- One pole of a household robot's charging input, on the outside of its round rear shell. The other pole sits mirrored across the centre line.
- Datum: robot's centre at floor level; x sideways, y rearward, z up.
- The shell is 162.9 mm in radius outside at z 66, and 2 mm thick. The contact's seat is sunk 0.5 mm into it, to a floor 162.4 mm in radius, with 0.1 mm of room round the bar. The stud holes run along y: 3.5 mm at x 24 and 2.5 mm at x 62.
- The dock's sprung pin lands at x 43, z 66, up to 20 mm off sideways.
- 19 V, 1 A; several dockings a day; damp hands and mop water.
- Inside, the lead ends in a ring terminal, 0.5 mm thick with a 2.5 mm hole. It lies on a flat seat at x 24, y 158.3.
- Room on the shell: x 13 to 80, z 62 to 76.
- 120,000 a year, both poles together.

At 120,000 a year a zinc die casting brings the curved bar and its fixing studs out of the die in one piece. A strip of sheet would need studs added. Nickel plating keeps the face clean where the pin wipes it.

The bar runs from x 15 to 71, so the pin has 28 mm to each side. It is 5 mm high with round ends, and stands 1.4 mm proud of the shell, so the pin meets metal first.

Two studs pass through the wall and are peened over inside. The one at x 24 is 3.4 mm thick up to the terminal's seat, then 2.4 mm. Its shoulder ends flush with the seat, and its head clamps the ring, so no solder joint is needed. The outer stud, at x 62, only holds.

The program shows the contact with its heads formed, 3.8 mm across and 1.2 mm thick. Such heads don't pass the holes, so the die must give straight 2.4 mm studs. For the heads' metal these stand 1.2 × (3.8 / 2.4)² = 3.0 mm past the ring at x 24, and 3.3 mm past the slanting wall at x 62.

The shape is symmetrical above and below z 66. Turned over, the same casting serves as the other pole.

CAD program (build123d, mm):

```python
"""Charging contact, as it sits in the shell with its studs peened over."""

import math
from build123d import *

SHELL_R = 163.5
SHELL_TOP_R = 162.7
SHELL_EDGE_Z = 25
CONTACT_X, CONTACT_Z, CONTACT_H, CONTACT_PEGS = (15, 71), 66, 5, (24, 62)
TAG_Y = 158.3
TAG_T = 0.5


def sin(angle):
    return math.sin(math.radians(angle))


def cos(angle):
    return math.cos(math.radians(angle))


def polar(r, angle):
    return r * cos(angle), r * sin(angle)


def outline(*corners):
    """A flat face through corners (x, y), or (x, y, radius) where one is rounded."""
    points = [Vector(*c[:2]) for c in corners]
    face = Face(Wire.make_polygon(points))
    if face.normal_at().Z < 0:
        face = Face(Wire.make_polygon(points[::-1]))
    for radius in {c[2] for c in corners if len(c) > 2 and c[2]}:
        spots = [p for p, c in zip(points, corners) if c[2:] == (radius,)]
        face = face.fillet_2d(radius, [v for v in face.vertices() if any((Vector(v) - p).length < 1e-5 for p in spots)])
    return face


def hull(*circles):
    """The face inside a band stretched round circles (x, y, r), given anticlockwise."""
    normals = [math.degrees(math.atan2(b[1] - a[1], b[0] - a[0]) - math.acos((a[2] - b[2]) / math.dist(a[:2], b[:2])))
               for a, b in zip(circles, circles[1:] + circles[:1])]
    edges = []
    for k, (circle, after) in enumerate(zip(circles, circles[1:] + circles[:1])):
        on = lambda c, angle: Vector(c[:2]) + Vector(polar(c[2], angle))
        start, sweep = normals[k - 1], (normals[k] - normals[k - 1]) % 360
        edges.append(Edge.make_three_point_arc(*(on(circle, start + f * sweep) for f in (0, 0.5, 1))))
        edges.append(Edge.make_line(on(circle, normals[k]), on(after, normals[k])))
    return Face(Wire(edges))


def straight(face, z0, z1, on=Plane.XY):
    return on * Solid.extrude(Pos(0, 0, z0) * face, (0, 0, z1 - z0))


def rod(x, y, d, z0, z1, on=Plane.XY):
    return on * Solid.make_cylinder(d / 2, abs(z1 - z0), Plane((x, y, min(z0, z1))))


def turned(*corners, at=(0, 0), start=90, arc=360):
    """A revolve of the corners (r, z) about an upright axis."""
    return Pos(*at) * Rot(0, 0, start) * Solid.revolve(Plane.XZ * outline(*corners), arc, Axis.Z)


def common(a, b):
    return Part(a.solids()) & b


def put(*solids):
    add([s for shape in solids for s in shape.solids()])


def keep(solid):
    add(solid, mode=Mode.INTERSECT)


FRONT = Plane.XZ  # outlines in (x, z), extruded toward the front, -y


def shell_r(z):
    return SHELL_R + (SHELL_TOP_R - SHELL_R) * (z - SHELL_EDGE_Z) / (78.6 - SHELL_EDGE_Z)


def contact_outline(side=1, grow=0.0):
    r = CONTACT_H / 2
    return hull(*[(side * x, CONTACT_Z, r + grow) for x in (CONTACT_X[0] + r, CONTACT_X[1] - r)])


def contact_casting(studs):
    """The contact without its heads. The inner stud ends so far beyond the ring terminal, the outer one so far beyond the shell's wall."""
    r, wall, (inner, outer) = CONTACT_H / 2, shell_r(CONTACT_Z) - 2, CONTACT_PEGS
    with BuildPart() as contact:
        put(turned((162.4, CONTACT_Z - r - 0.1), (164.3, CONTACT_Z - r - 0.1, 1.2), (164.3, CONTACT_Z + r + 0.1, 1.2), (162.4, CONTACT_Z + r + 0.1), start=50, arc=45))
        keep(straight(contact_outline(), -130, -168, FRONT))
        put(*[rod(x, CONTACT_Z, d, -y, -math.sqrt(163.2 ** 2 - x ** 2), FRONT)  # the inner stud has a shoulder for the ring terminal
              for x, d, y in ((inner, 3.4, TAG_Y), (inner, 2.4, TAG_Y - TAG_T - studs), (outer, 2.4, math.sqrt(wall ** 2 - outer ** 2) - studs))])
    return contact.part


wall = shell_r(CONTACT_Z) - 2.04
heads = turned((wall - 1.2, 60), (wall, 60), (wall, 72), (wall - 1.2, 72), start=50, arc=45)
with BuildPart() as contact:
    put(contact_casting(0.65), rod(CONTACT_PEGS[0], CONTACT_Z, 3.8, TAG_T - TAG_Y, TAG_T + 1.2 - TAG_Y, FRONT),
        common(rod(CONTACT_PEGS[1], CONTACT_Z, 3.8, -130, -168, FRONT), heads))  # the studs, peened over

result = contact.part
```
